Each drive wheel of an indoor robot is sprung, and its carrier slides up and down on two upright guides. Design one guide.
- The carrier runs on it in two linear ball bushes for a 12 mm shaft. At mid travel their centres are 34 and 70 mm above the guide's lower end; they move 10 mm each way.
- Each end enters a 12 mm seat, 6 mm deep, in an aluminium block. The floors of the two seats are 142 mm apart.
- An M6 × 16 screw comes through 5 mm of each block, on the guide's axis, and must pull the guide home.
- Worst load: 413 N sideways at each bush, in opposite directions, when the robot leans on one wheel.
- Dry indoor use, with many short strokes.
- 1,200 a year.

Balls roll on this part, so its surface must be hard and ground. Bought hardened shafting of 12 mm, ground to h6, gives that without any grinding in the shop. Its core is soft, so both ends can still be tapped.

Strength doesn't set the diameter; the bushes do. Between seats 130 mm apart, the two side loads cause 114 N at the supports and at most 114 × 76 = 8.7 N m at a bush. Over 170 mm³ that is 51 MPa.

The bar is cut and faced to 142 mm, so it stands on both seat floors. Each end has an M6 thread 14 mm deep, in a core hole of 18 mm that leaves the tap room. The screw reaches 11 mm into it. Chamfers of 0.6 mm lead the ends into their seats and the shaft into the bushes. There are no grooves or shoulders, so the bushes slide on from either end.

The model, in CadQuery:

```python
"""Guide."""

import cadquery as cq

WALL = 3  # formed shells
SLOT_Z = (178, 201)  # lidar slot between skirt and shells
SKIRT_Z = 28
CARRIER = (40, 124, 66)
GUIDE_D = 12
GUIDE_PLAY = 0.01  # ground shafting, h6
GUIDE_SEAT = 6
GUIDE_THREAD = 14
GUIDE_EDGE = 0.6
BLOCK = (30, CARRIER[1], 18)  # end blocks
PLATE_T = 4
BASE_Z = SKIRT_Z + WALL
BASE_TOP = BASE_Z + PLATE_T
DECK_Z = SLOT_Z[1]
TAP_ROOM = 4  # core hole beyond a blind thread
GUIDE_Z = (BASE_TOP + BLOCK[2] - GUIDE_SEAT, DECK_Z - BLOCK[2] + GUIDE_SEAT)

length = GUIDE_Z[1] - GUIDE_Z[0]
guide = (
    cq.Workplane("XY")
    .circle((GUIDE_D - GUIDE_PLAY) / 2)
    .extrude(length)
    .edges("%CIRCLE")
    .chamfer(GUIDE_EDGE)
)
for end in (">Z", "<Z"):
    guide = guide.faces(end).workplane().hole(6, GUIDE_THREAD)  # M6
    guide = guide.faces(end).workplane().hole(5, GUIDE_THREAD + TAP_ROOM)

result = guide
```
